Two flat links, joined at a knee, form a folding brace that ties the legs of a bath stand. This link has 6 mm rivets at the knee and at the leg, 86 mm apart. Its mate is 2 mm thick and 13 mm wide, and lies beside it across a 1.6 mm washer, with 6.2 mm free beyond it. This link must stop the knee 4 degrees past straight by bearing on the mate's upper edge, clear of the 10.5 mm rivet head. The brace pulls 340 N in use and perhaps 745 N when someone leans on the bath; a hand may press the knee down with 150 N. Damp room; 30,000 a year.

The stop can be part of the link itself: a nose runs on past the knee, and a tab folds from its edge over the mate. The whole link is then one stamping in 2 mm S235 steel, zinc plated.

The tab spans 11 to 21 mm from the knee, which clears the rivet head. Its height is set so that its outer end meets the mate's edge at 4 degrees. It reaches 5 mm from the plate, past the mate's far face at 3.6 mm, and has a 2 mm inside bend radius.

The strip is 13 mm wide with 17 mm eyes. At 745 N, the 21 mm² beside a hole sees 35 MPa, so tension is no problem. The tab is. A 150 N press gives 150 x 172 / 4 = 6.5 N·m at the knee, or about 307 N at the tab's end. That brings the 10 x 2 mm tab near its yield, and it should be tested.

The part in CadQuery (millimetres):

```python
"""Right stop link. A link whose nose carries a folded tab, which lands on the plain link's upper edge just past straight."""

from math import cos, radians, sin, sqrt, tan
import cadquery as cq

LEAN = 32.5
BRACE_DOWN = 160
RIVET_D, PLAY = 6, 0.3
LINK_W, LINK_T, EYE_D = 13, 2, 17
PAST = 2  # each link stops so many degrees past straight
TAB_FROM, TAB_TO, TAB_R, TAB_LIP, NOSE_Y, CORNER_R = 11, 21, 2, 3, 3.8, 1.3  # the stop at the knee
NYLON_T = 1.6
BRACE_Y = BRACE_DOWN * sin(radians(LEAN))
LINK_L = BRACE_Y / cos(radians(PAST))
TAB_Y = LINK_W / 2 / cos(radians(2 * PAST)) + TAB_TO * tan(radians(2 * PAST)) + TAB_R - sqrt(TAB_R**2 - (TAB_R - NYLON_T) ** 2)


def link_outline():
    """A link's plate: the knee's eye at the origin, the leg's eye toward -X."""
    bar = cq.Workplane("XY").moveTo(-LINK_L / 2, 0).rect(LINK_L, LINK_W).extrude(LINK_T)
    eyes = cq.Workplane("XY").pushPoints([(0, 0), (-LINK_L, 0)]).circle(EYE_D / 2).extrude(LINK_T)
    return (
        bar.union(eyes)
        .edges("|Z")
        .filter(lambda e: abs(abs(e.Center().y) - LINK_W / 2) < 0.01)
        .fillet(3)
    )


def stop_outline(top):
    """The same with a short nose beyond the knee, and the nose's tab up to top."""
    nose = (
        cq.Workplane("XY")
        .polyline([(0, -LINK_W / 2), (TAB_TO, -LINK_W / 2), (TAB_TO, top), (TAB_FROM, top), (TAB_FROM, NOSE_Y), (0, NOSE_Y)])
        .close()
        .extrude(LINK_T)
        .edges("|Z")
        .edges(">X and <Y")
        .fillet(EYE_D / 2)
    )
    return (
        link_outline()
        .union(nose)
        .edges("|Z")
        .filter(lambda e: e.Center().x > 1 and abs(e.Center().y - NOSE_Y) < 0.01)
        .fillet(CORNER_R)
    )


bend_y, bend_z = TAB_Y - TAB_R, LINK_T + TAB_R
outer_r = TAB_R + LINK_T
tab = (
    cq.Workplane("YZ")
    .workplane(offset=TAB_FROM)
    .moveTo(bend_y, 0)
    .threePointArc((bend_y + outer_r * sqrt(0.5), bend_z - outer_r * sqrt(0.5)), (TAB_Y + LINK_T, bend_z))
    .lineTo(TAB_Y + LINK_T, bend_z + TAB_LIP)
    .lineTo(TAB_Y, bend_z + TAB_LIP)
    .lineTo(TAB_Y, bend_z)
    .threePointArc((bend_y + TAB_R * sqrt(0.5), bend_z - TAB_R * sqrt(0.5)), (bend_y, LINK_T))
    .close()
    .extrude(TAB_TO - TAB_FROM)
    .faces(">Z")
    .edges("|Y")
    .fillet(CORNER_R)
)

rivet_holes = (
    cq.Workplane("XY")
    .pushPoints([(0, 0), (-LINK_L, 0)])
    .circle((RIVET_D + PLAY) / 2)
    .extrude(LINK_T)
)

link = stop_outline(TAB_Y - TAB_R).union(tab).cut(rivet_holes)

result = link
```
